- Carries a 3.6 kg bench machine in one hand, sometimes with a full roll on it.
- Stands on a 1.5 mm steel cover, with two 4.5 mm holes 70 mm apart. M4 screws come from inside and reach 8.5 mm beyond the cover.
- Load: 65 N upward at mid-span.
- Room: up to 50 mm above the cover.
- Bare hands, dry rooms, 3,000 a year.

A bent rod gives a smooth grip with no mould. I choose 8 mm stainless 304, which needs no coating that hands would wear off.

Taken as a simple beam between its legs, the rod sees 65 × 70 / 4 = 1,140 N mm, or 23 MPa, so strength isn't the limit. The diameter is set by the ends: an M4 thread in an 8 mm rod leaves 2 mm of wall. The threads are 10 mm deep for screws that enter 8.5 mm.

The centre line rises 28 mm, which leaves 24 mm under the grip and 62 mm between the legs, room for three fingers. The top is 32 mm above the cover. Both bends have a 12 mm radius, 1.5 times the rod, which bends without flattening much. That leaves 16 mm of straight leg, more than the thread needs.

The part in CadQuery (millimetres):

```python
"""Handle."""

import cadquery as cq

HANDLE_D = 8
HANDLE_SPAN = 70
HANDLE_H = 28
HANDLE_R = 12
HANDLE_TAP = 10

path = (
    cq.Workplane("XZ")
    .moveTo(0, 0)
    .lineTo(0, HANDLE_H - HANDLE_R)
    .tangentArcPoint((HANDLE_R, HANDLE_H), relative=False)
    .lineTo(HANDLE_SPAN - HANDLE_R, HANDLE_H)
    .tangentArcPoint((HANDLE_SPAN, HANDLE_H - HANDLE_R), relative=False)
    .lineTo(HANDLE_SPAN, 0)
)
handle = cq.Workplane("XY").circle(HANDLE_D / 2).sweep(path)

taps = (
    cq.Workplane("XY")
    .pushPoints([(0, 0), (HANDLE_SPAN, 0)])  # M4
    .circle(2)
    .extrude(HANDLE_TAP)
)

result = handle.cut(taps)
```
